- Wanted: the piece that ties a wheel's steering head into its sprung carrier, one each side of the machine.
- Datum: the steering axis.
- Below: bearing housing, 94 mm across, with four M6 threads on an 80 mm circle.
- Above: steering servo with a base 80 mm square and 8 mm thick, and four 6.6 mm holes on the same circle. A 20 mm shaft passes between the two.
- Sides: two upright cheeks, inner faces 51.5 mm outboard and 71.5 mm inboard of the axis.
- Front: an upright web 5 mm thick stands on this piece, across the direction of travel, clear of the servo.
- Loads from the wheel, at this piece: 180 N m sideways, 300 N m fore and aft.
- 400 a year, outdoors.

The plate spans the 123 mm between the cheeks and is welded to both. It is 95 mm long: 49 mm ahead of the axis, so that the web clears the servo's base by 4 mm, and 46 mm behind it.

Sideways, the plate's longer side, inboard of the axis, bends with up to 71.5 / 123 of the 180 N m, which is 105 N m. Through the 28 mm shaft hole, a section 67 mm wide and 12 mm thick sees 105,000 / 1,608 = 65 MPa. Fore and aft, the shorter side is the stiffer in twist and takes the same share of the 300 N m, which is 174 N m. The hole leaves two strips, 35 and 32 mm wide, and they see 174,000 / 2,540 = 69 MPa of shear. Together that makes at most 136 MPa, against a yield of 235 MPa for S235. At 6 mm the bending alone would be four times higher, 260 MPa, and past that yield.

One set of four M6 screws passes through servo and plate into the housing, so both share the same 6.6 mm holes. The outline and the shaft hole are laser cut. The small holes are drilled. Turned over, the plate serves the other side of the machine, where the axis lies 10 mm off the middle the other way.

The part in CadQuery (millimetres):

```python
"""Swing plate. The origin lies midway between the cheeks and at half the thickness, 10 mm inboard of the steering axis; x runs to the rear, y outboard."""

import cadquery as cq

CLEAR = {3: 3.4, 4: 4.5, 5: 5.5, 6: 6.6, 8: 9, 10: 11, 12: 13.5}
BUSH_FLANGE = 1
LONG_SLEEVE = 120
LONG_GAP = LONG_SLEEVE + 2 * (BUSH_FLANGE + 0.5)
WHEELBASE = 1044
REAR_WHEEL_Y = 300
SHAFT_D = 20
SERVO_PCD = 80
LINK_Y = 290
SWING_X = (995, 1090)
SWING_T = 12


def make_swing_plate():
    front, rear = (x - WHEELBASE for x in SWING_X)
    axis = (0, REAR_WHEEL_Y - LINK_Y, 0)
    return (
        cq.Workplane("XY")
        .center((front + rear) / 2, 0)
        .box(rear - front, LONG_GAP, SWING_T)
        .faces(">Z")
        .workplane(origin=axis)
        .hole(SHAFT_D + 8)
        .polarArray(SERVO_PCD / 2, 45, 360, 4)
        .hole(CLEAR[6])
    )


result = make_swing_plate()
```
